On top of a six-rotor drone a solar panel is held over the electronics. This piece spans from the body's posts to the panel's frame. Datum: the craft's centre, x toward one arm.
- Below: four posts with M3 threads at x = ±50, y = ±55.
- Above: a flat frame with M3 nuts at x = ±98, y = ±108, screwed from beneath. Frame and panel weigh 0.21 kg.
- Landings reach 3 g. Propellers pass about 10 mm under the panel's corners, so the corners must not sag far.
- The propellers sweep circles of 146 mm radius about points 303 mm from the centre, every 60° from x. Keep outside those circles.
- The panel's leads come down at (20, 30), and the controller below needs air.
- 200 a year.

Sag decides the thickness, not strength. At 3 g each corner carries about 1.5 N, 71 mm out from its post. An arm 18 mm wide and 3 mm thick sees only 4 MPa and sinks about 0.7 mm, taking 7,000 MPa for the laminate's stiffness. At 2 mm it would sink over 2 mm, a fifth of the gap to the propellers.

The shape is a band 12 mm wide over the four posts, with a straight arm to each corner of the frame. The band keeps the posts' tops square to each other. Its open middle, 88 x 98 mm, passes the panel's leads and lets air reach the controller. Where arms and band meet, the corners are rounded at 18 mm.

The arms' ends stay about 8 mm outside the propellers' circles. It is routed flat from phenolic laminate, with eight 3.3 mm holes.

CAD program (build123d, mm):

```python
"""Panel carrier. A band over the four posts, with an arm to each corner of the panel's frame."""

from math import atan2, degrees
from build123d import *

CLEAR = {2: 2.3, 2.5: 2.8, 3: 3.3}
BASE_T = 3
PANEL_POSTS = (100, 110)
CARRIER_BAND, CARRIER_ARM_W, CARRIER_TIPS = 12, 18, (196, 216)  # its arms reach under the corners that overhang the rotors


def grid(size):
    return [(sx * size[0] / 2, sy * size[1] / 2) for sx in (-1, 1) for sy in (-1, 1)]


def corners(sketch, test):
    return [v for v in sketch.vertices() if test(v.X, v.Y)]


outside = [size + CARRIER_BAND for size in PANEL_POSTS]
with BuildPart() as carrier:
    with BuildSketch() as outline:
        Rectangle(*outside)
        for s in (1, -1):
            SlotCenterToCenter(Vector(CARRIER_TIPS).length, CARRIER_ARM_W, rotation=s * degrees(atan2(*CARRIER_TIPS[::-1])))
        fillet(corners(outline, lambda x, y: min(abs(abs(x) - outside[0] / 2), abs(abs(y) - outside[1] / 2)) < 0.01), CARRIER_ARM_W)
        RectangleRounded(*[size - CARRIER_BAND for size in PANEL_POSTS], CARRIER_BAND, mode=Mode.SUBTRACT)
    extrude(amount=BASE_T)
    with Locations(*grid(PANEL_POSTS), *grid(CARRIER_TIPS)):
        Hole(CLEAR[3] / 2)

result = carrier.part
```
